Axle for the small front roller of a floor-cleaning robot. Measured from the middle of the roller, along its axis:

- The plastic fork has two cheeks, with inner faces at ±4.5 mm and outer faces at ±6.6 mm. Both have holes of 1.94 mm.
- The roller is 8.4 mm wide, turns on the pin and has a bore of 2.2 mm.
- Load: 3 N while driving, 34 N when someone presses on the robot.
- The pin goes in from one side, in one stroke, and must not work its way out.
- The far end must not stand out of its cheek, where it would collect hair.
- Damp floors; 100,000 a year.

The roller's bore asks for a 2 mm pin, which is also a press fit in the 1.94 mm holes. Under 34 N, spread over the roller and carried at the middles of the cheeks, it bends with about 59 N mm. That is 75 MPa, low for steel.

A head of 3.4 x 0.8 mm ends the press stroke at the near cheek. The shank is 13 mm long, so its tip stays about 0.2 mm inside the far cheek, with nothing for hair to catch on. A 0.2 mm chamfer leads it through both holes.

Wire of C10C is headed in one blow, which wastes no material at this number. A knurl under the head then bites into the near cheek, and nickel plating protects the pin from damp.

The part in build123d (millimetres):

```python
"""Roller pin."""

from build123d import *

PIN_D = 2
ROLLER_PIN_L = 13
ROLLER_PIN_HEAD = (3.4, 0.8)
UP = (Align.CENTER, Align.CENTER, Align.MIN)
DOWN = (Align.CENTER, Align.CENTER, Align.MAX)


def headed_pin(d, length, head_d, head_h):
    """Origin under the head."""
    with BuildPart() as pin:
        Cylinder(d / 2, length, align=DOWN)  # its knurl in the fork is drawn plain
        chamfer(pin.edges().sort_by(Axis.Z)[0], d / 10)
        Cylinder(head_d / 2, head_h, align=UP)
        chamfer(pin.edges().sort_by(Axis.Z)[-1], 0.3)
    return pin.part


result = headed_pin(PIN_D, ROLLER_PIN_L, *ROLLER_PIN_HEAD)
```
